Someone leaning on the rack must not be able to press the lit main switch, but must see that it is on. This part covers it. Datum: centre of the switch, z = 0 on the panel's face, outwards positive, in mm.

It hinges on a frame plate whose face is at z 1.2. The axis lies at y -17.3, z 5.8. Two lugs, at x 5.7 to 9.7 on each side and 3.6 thick in y, hold 1.5 spring pins that stick out to x ±11.5 and may swell to 1.75.

The switch's flange is 16×30, up to z 3.2; the rocker's tips reach z 8.1 at y ±8.7. A sprung bar on the frame lies at y 18.4 to 20.2, up to z 3.4. Its nose, at x 7 to 10, comes in to y 17.4 at z 3.4 and must catch the cover; it lets go at about 3 N.

The panel ends at y ±21.65. One finger opens it. 5,000 a year.

Frosted polycarbonate lets the switch's light through, and it takes knocks. The lid is injection moulded with 1.5 mm walls; side pins in the mould form the hinge eyes.

The top is an arc that rises to z 13 over the rocker. It clears the rocker's raised tip by about 1 mm or more in either switch position, so the lid shuts whether the power is on or off. It is 23 mm wide, which leaves 20 mm inside for the 16 mm flange.

At the bottom, two notches give the lugs 0.3 mm on each side. The eyes are 1.85 mm, so the swollen pins still turn freely in them.

At the top, a ledge 5 mm wide and 0.8 mm thick sticks out 1 mm, to y 18.2, and the nose bites 0.8 mm over it. Beside it a rounded finger tab, 7 mm wide, reaches 4.1 mm past the edge. It passes 0.3 mm over the sprung bar and ends just inside the panel's edge.

The part in CadQuery (millimetres):

```python
"""Guard lid."""

import cadquery as cq

DRAFT = 0.5
GUARD_W, GUARD_PLATE, LID_WALL = 23, 1.2, 1.5
LID_TOP, LID_CROWN, LID_FOOT_Z = (17.2, 5.3), (-1, 13), 7.5
HINGE_Y = -17.3
HINGE_Z = 5.8
KNUCKLE_R = 2.2
LUG_X = (5.7, 9.7)
LUG_NOTCH = 3
PIN_D = 1.6
PIN_EYE = PIN_D + 0.25
FINGER_TAB, FINGER_Z = (7, 4.6), 3.7
NOSE_X = 8.5
LEDGE = (5, 1, 0.8)


def lid_room(wall):
    dome = cq.Edge.makeThreePointArc(
        cq.Vector(*LID_TOP), cq.Vector(*LID_CROWN), cq.Vector(HINGE_Y - KNUCKLE_R, LID_FOOT_Z)
    )
    center = dome.arcCenter()
    sides = (
        cq.Workplane("XY")
        .center(0, LID_TOP[0] - wall - 20)
        .rect(GUARD_W - 2 * wall, 40)
        .extrude(LID_CROWN[1], taper=DRAFT)
    )
    return (
        cq.Workplane("YZ")
        .center(center.x, center.y)
        .circle(dome.radius() - wall)
        .extrude(GUARD_W / 2, both=True)
        .intersect(sides)
    )


foot = HINGE_Y - KNUCKLE_R
sides = (
    cq.Workplane("XY", origin=(0, (LID_TOP[0] + foot) / 2, GUARD_PLATE))
    .rect(GUARD_W, LID_TOP[0] - foot)
    .extrude(LID_CROWN[1], taper=DRAFT)
)
lid = (
    cq.Workplane("YZ")
    .moveTo(HINGE_Y, HINGE_Z - KNUCKLE_R)
    .lineTo(HINGE_Y + LUG_NOTCH, GUARD_PLATE)
    .lineTo(LID_TOP[0], GUARD_PLATE)
    .lineTo(*LID_TOP)
    .threePointArc(LID_CROWN, (foot, LID_FOOT_Z))
    .lineTo(foot, HINGE_Z)
    .tangentArcPoint((HINGE_Y, HINGE_Z - KNUCKLE_R), relative=False)
    .close()
    .extrude(GUARD_W / 2, both=True)
    .intersect(sides)
)
lid = lid.edges().filter(lambda e: e.Center().z > LID_FOOT_Z + 2).fillet(1)
lid = lid.cut(lid_room(LID_WALL))

# the ledge for the detent
ledge = cq.Workplane("XY", origin=(NOSE_X, LID_TOP[0], GUARD_PLATE)).box(
    LEDGE[0], 2 * LEDGE[1], LEDGE[2], centered=(True, True, False)
)

# the finger tab
finger_tab = (
    cq.Workplane("XY", origin=(0, LID_TOP[0] - 0.5, FINGER_Z))
    .moveTo(FINGER_TAB[0] / 2, 0)
    .ellipseArc(FINGER_TAB[0] / 2, FINGER_TAB[1], 0, 90)
    .ellipseArc(FINGER_TAB[0] / 2, FINGER_TAB[1], 90, 180)
    .close()
    .extrude(LID_WALL)
)

# room for the lugs
lug_room = (
    cq.Workplane("XY")
    .pushPoints([(side * sum(LUG_X) / 2, HINGE_Y) for side in (-1, 1)])
    .rect(LUG_X[1] - LUG_X[0] + 0.6, 2 * LUG_NOTCH)
    .extrude(LID_CROWN[1], taper=DRAFT)
)

pin_eye = (
    cq.Workplane("YZ", origin=(0, HINGE_Y, HINGE_Z))
    .circle(PIN_EYE / 2)
    .extrude(GUARD_W / 2, both=True)
)

result = lid.union(ledge).union(finger_tab).cut(lug_room).cut(pin_eye)
```
